Between the two lined discs of a hoist's brake lies a plate that does not turn. Both discs rub on it.

- The linings are rings of 76 mm bore and 112 mm outside diameter, pressed on from both sides with 1,700 N. Their friction is about 0.35.
- Four round sleeves, 10 mm in diameter, stand evenly on a 126 mm circle, parallel to the shaft. They must keep the plate from turning and let it slide.
- When the brake opens, only 0.4 mm of play is shared among four friction faces, and the plate has to come free.
- A splined hub, 38 mm in diameter, turns in the middle at 170 rpm.
- The brake works dry, under a cover.
- The hoist is built 3,000 times a year, with one plate in each.

With 0.4 mm of play for four faces, flatness matters most. The plate is laser-cut from C45 and ground on both faces to 3.6 mm, so it is flat and parallel where the linings rub. The outline needs no press tool.

Four notches slide on the sleeves. They are 10.3 mm wide, 0.15 mm clear on each side. They are open at the rim, because closed holes in this 140 mm plate would leave a strip of only 1.85 mm outside each sleeve. The rim still reaches 2 mm past the sleeves, so the notches' sides guide them fully. Their floors stop 1.85 mm outside the linings, which therefore always run on whole steel.

The plate takes two friction faces: 1,700 × 2 × 0.047 × 0.35 = 56 N m. Shared by four sleeves at 63 mm radius, that is 222 N on each notch.

The 44 mm bore clears the turning hub by 3 mm.

CAD program (OpenSCAD, mm):

```openscad
// Brake middle plate.

$fn = 256;

BRAKE_D = 140;
BRAKE_BORE = 44;
BRAKE_PCD = 126;
BRAKE_GUIDE = 10;
MID_PLATE_T = 3.6;
thickness = MID_PLATE_T;

module slot(length, width) {
    hull()
        for (x = [-length / 2, length / 2])
            translate([x, 0])
                circle(d = width);
}

linear_extrude(height = thickness)
    difference() {
        circle(d = BRAKE_D);
        circle(d = BRAKE_BORE);
        for (a = [45 : 90 : 315])
            rotate(a)
                translate([BRAKE_PCD / 2 + 5, 0])
                    slot(10, BRAKE_GUIDE + 0.3);
    }
```
